A lithium pack of 260 × 170 × 80 mm and 3.9 kg slides sideways into a driverless cart on two runners 20 mm high, and this part guides it, stops it and holds the socket that it plugs into, against about 40 N when the cart is jolted at 1 g. The pack's plug is on its leading end, 62 mm off the pack's centreline, to the left as it is pushed in, and 40 mm above its underside; the socket, a floating one with a lead-in of 1.5 mm, has a 24 × 36 mm nose and two M3 screws 50 apart, and a foam pad takes up 7.5 mm between the pack's end and the stop. The deck lies 121 mm above the floor plate, the fitter pushes the pack in without seeing its far end, and 200 are needed a year.

One folded sheet can do all three jobs, so I cut a blank from 1.5 mm 5052-H32, which bends without cracking, and fold it into a hat over the pack. The load of 40 N asks for little metal.

Inside, the hat is 172 mm wide and 101 mm high above the floor plate, which leaves 1 mm of play on each side of the pack and above it. It is 176 mm long. At the mouth each side turns out by 30° in a flare 14 mm long, so that a pack pushed in blind finds its way sideways. A pack held low at its tail lifts its nose by more than the 1 mm of play, and would butt against a plain roof edge. So the roof has a lip at the mouth too, 164 mm wide and turned up by 30° over 14 mm; it rises 7 mm, which with the play catches a nose up to 8 mm too high, and clears the deck by 11 mm.

At the far end a flap folds down as the stop. It has a 25 × 37 mm opening for the socket's nose, 62 mm off centre, with the two screw holes above and below. Stop and socket are thus in one piece with the guides, and the plug arrives in line to 1 mm, within the socket's lead-in.

Two feet, about 17 mm wide, take four M4 screws into the floor.

CAD program (build123d, mm):

```python
"""Battery cage. A hat over the battery; x = 0 is the inside of the flap that stops it and carries its connector."""

from math import cos, radians, sin
from build123d import *

SPEAKER_END, PORT_END = ENDS = (-1, 1)
CLEAR = {3: 3.4, 4: 4.5, 5: 5.5, 6: 6.6, 8: 9, 10: 11}  # ISO 273 medium
COARSE = {3: 3.6, 4: 4.8, 8: 10}  # ISO 273 coarse, here for the socket's screws
BATTERY = (260, 170, 80)
RUNNER_W = 20
CAGE_L, CAGE_T, CAGE_PLAY, CAGE_FOOT, CAGE_FLAP = 176, 1.5, 1, 18, (164, 76)
FLARE_L = 14
FLARE_H = 60
FLARE_ANGLE = 30
FLARE_ROOT = 6
DRAWER = (24, 36, 14)
DRAWER_SCREWS = 50
DRAWER_Y, DRAWER_Z = 62, BATTERY[2] / 2
CAGE_HOLES = [(x, e * (BATTERY[1] / 2 + 13)) for x in (-20, -160) for e in ENDS]


def across(side):
    return (side, 0, 0)


def folded(points, thickness, plane=Plane.XY):
    """The section of bent sheet round its middle line; each inside radius is one thickness."""
    line = [Vector(p) for p in points]
    ways = [(b - a).normalized() for a, b in zip(line, line[1:])]
    lefts = [Vector(-w.Y, w.X) * thickness / 2 for w in ways]
    shifts = [lefts[0], *((a + b) / (1 + a.normalized().dot(b.normalized())) for a, b in zip(lefts, lefts[1:])), lefts[-1]]
    with BuildSketch(plane) as section:
        with BuildLine():
            Polyline(*(p + s for p, s in zip(line, shifts)), *[p - s for p, s in zip(line, shifts)][::-1], close=True)
        make_face()
        for corner, shift, a, b in zip(line[1:], shifts[1:], ways, ways[1:]):
            inward = shift if a.cross(b).Z > 0 else -shift
            fillet(section.vertices().sort_by_distance(corner + inward)[0], thickness)
            fillet(section.vertices().sort_by_distance(corner - inward)[0], 2 * thickness)
    return section.sketch


t, half = CAGE_T, BATTERY[1] / 2 + CAGE_PLAY + CAGE_T / 2
top = RUNNER_W + BATTERY[2] + CAGE_PLAY + t / 2
hat = [(-half - CAGE_FOOT, t / 2), (-half, t / 2), (-half, top), (half, top), (half, t / 2), (half + CAGE_FOOT, t / 2)]
mouth, lean = -3 * t - CAGE_L, radians(FLARE_ANGLE)
flare = [(mouth, half), (mouth - FLARE_ROOT, half), (mouth - FLARE_ROOT - FLARE_L * cos(lean), half + FLARE_L * sin(lean))]
lip = [(x, y - half + top) for x, y in flare]  # the same flare on the roof, for a nose that tips up
with BuildPart() as cage:
    extrude(folded(hat, t, Plane.YZ.offset(-3 * t)), amount=CAGE_L, dir=across(-1))
    for e in ENDS:
        extrude(folded([(x, e * y) for x, y in flare], t, Plane.XY.offset(RUNNER_W + BATTERY[2] / 2)), amount=FLARE_H / 2, both=True)
    extrude(folded(lip, t, Plane.XZ), amount=CAGE_FLAP[0] / 2, both=True)  # as wide as the flap
    extrude(folded([(-4 * t, top), (t / 2, top), (t / 2, top - CAGE_FLAP[1])], t, Plane.XZ), amount=CAGE_FLAP[0] / 2, both=True)
    with Locations(*CAGE_HOLES):
        Hole(CLEAR[4] / 2)
    with BuildSketch(Plane.YZ):
        with Locations((DRAWER_Y, RUNNER_W + DRAWER_Z)):
            RectangleRounded(DRAWER[0] + 1, DRAWER[1] + 1, 1)
            with GridLocations(0, DRAWER_SCREWS, 1, 2):
                Circle(COARSE[3] / 2)
    extrude(amount=t, mode=Mode.SUBTRACT)

result = cage.part
```
